A camera in the nose of a quadcopter hangs between two upright side plates. Design one that serves both sides. x is forward from the frame's centre; heights are above the lower deck, in mm.

- Two decks, each 2.5 mm thick, are 30 mm apart. They have slots 2.3 mm wide: x 97.9 to 104.6 in the lower, 81.8 to 93.4 in the upper. The upper deck has material beside its slot.
- The camera pivots at x 98.8, height 7.6. A second screw, 16 mm away, stands above the pivot and swings back as the camera tilts from 5 to 40 degrees up.
- Both screws have 3 mm shoulders, and at least 0.5 mm of silicone must fit round each. Their heads are 4.5 mm wide and must not pull through.
- Hands push the camera with about 10 N to set it.
- Outdoor use with nose strikes; 1,000 a year.

The slots leave room for a 2 mm sheet with 0.15 mm of play each side, enough for sheet that runs 0.2 mm thick. I drill and rout it from carbon fibre in epoxy, with 0/90 plies along x; every cut goes square through, so the same piece serves either side. Phenolic laminate is easier to cut but too weak for the nose strikes: it breaks at about 120 MPa in bending, a fifth of the 600 or so of the carbon fibre sheet that these sections are sized for. Carbon fibre needs carbide or diamond cutters, and water or extraction at the cut, because its dust harms the lungs and conducts. The cut edges are sanded lightly, so that they don't cut the silicone or a hand.

The pivot hole is 4 mm: a 3 mm shoulder plus 0.5 mm of silicone all round, and still smaller than the 4.5 mm head. The second opening is a slot of the same width, curved at 16 mm about the pivot and spanning 35 degrees, so its ends limit the tilt.

A tab at the bottom and a longer one at the top, further back, hold the plate without screws once the decks close. The lower tab keeps 1 mm fillets at its root, and the slot is long enough to take them. Beside the upper tab I cut reliefs 1.2 mm deep instead, so that the deck seats on the plate's flat edge and not on a fillet. There is also a spare 2.2 mm hole.

CAD program (CadQuery, mm):

```python
"""Camera plate, drawn lying flat: x is forward from the frame's centre, y the height above the lower deck, z the thickness."""

import math

import cadquery as cq

M2_CLEAR = 2.2
LEAD_IN = 0.3
PLATE_T = 2.5
POST_H = 30
CORNER_R = 1
CHEEK_T = 2  # carbon fibre in epoxy, 0/90 plies along x
TOP_TAB = (81.9, 93.3)
DECK_TAB = (98, 104.5)  # over the fillets at its root
ROOT_RELIEF_W, ROOT_RELIEF_DEPTH = 2.2, 1.2  # lets the top plate seat beside the tab
CHEEK_FRONT = [(107.3, 0, 0), (112, 4.3, 1.5), (112.3, 9.3, 1.5), (108.8, 11.8, 1.5), (107.4, 15.6, 1.5), (109.6, 17.9, 1), (102.2, POST_H, 0)]
CHEEK_BACK = [(68, POST_H, 0), (70.5, 23.6, 1.5), (83, 20.2, 2), (86.2, 14, 1.5), (91.3, 12.5, 1.5), (95, 3, 2), (95, 0, 0)]
SPARE_HOLE = (100.3, 16.3)  # left empty with this camera
PIVOT_X, PIVOT_H, CAMERA_SCREW_PITCH = 98.8, 7.6, 16
TILT_MIN = 5
TILT_MAX = 40
COLLAR_W = 4


def outline(loop, thickness):
    """A plate within straight edges and round corners."""
    corners = [(*corner, CORNER_R)[:3] for corner in loop]
    body = cq.Workplane("XY").polyline([c[:2] for c in corners]).close().extrude(thickness)
    for x, y, radius in corners:
        if radius > 0:
            body = body.edges(cq.selectors.NearestToPointSelector((x, y, thickness / 2))).fillet(radius)
    return body


def swing(radius, tilt):
    """The point at this radius from the pivot, tilted back from upright."""
    angle = math.radians(90 + tilt)
    return PIVOT_X + radius * math.cos(angle), PIVOT_H + radius * math.sin(angle)


back, front = TOP_TAB
floor, tip = POST_H - ROOT_RELIEF_DEPTH, POST_H + PLATE_T
top_tab = [(front + ROOT_RELIEF_W, POST_H, 0), (front + ROOT_RELIEF_W, floor), (front, floor), (front, tip, LEAD_IN),
           (back, tip, LEAD_IN), (back, floor), (back - ROOT_RELIEF_W, floor), (back - ROOT_RELIEF_W, POST_H, 0)]
back, front = DECK_TAB[0] + CORNER_R, DECK_TAB[1] - CORNER_R
deck_tab = [(back, 0), (back, -PLATE_T, LEAD_IN), (front, -PLATE_T, LEAD_IN), (front, 0)]
plate = outline(CHEEK_FRONT + top_tab + CHEEK_BACK + deck_tab, CHEEK_T)

tilt_mid = (TILT_MIN + TILT_MAX) / 2
inner, outer = CAMERA_SCREW_PITCH - COLLAR_W / 2, CAMERA_SCREW_PITCH + COLLAR_W / 2
slot = (
    cq.Workplane("XY")
    .moveTo(*swing(outer, TILT_MIN))
    .threePointArc(swing(outer, tilt_mid), swing(outer, TILT_MAX))
    .tangentArcPoint(swing(inner, TILT_MAX), relative=False)
    .threePointArc(swing(inner, tilt_mid), swing(inner, TILT_MIN))
    .tangentArcPoint(swing(outer, TILT_MIN), relative=False)
    .close()
    .extrude(CHEEK_T)
)
pivot_hole = cq.Workplane("XY").center(PIVOT_X, PIVOT_H).circle(COLLAR_W / 2).extrude(CHEEK_T)
spare_hole = cq.Workplane("XY").center(*SPARE_HOLE).circle(M2_CLEAR / 2).extrude(CHEEK_T)

result = plate.cut(slot).cut(pivot_hole).cut(spare_hole)
```
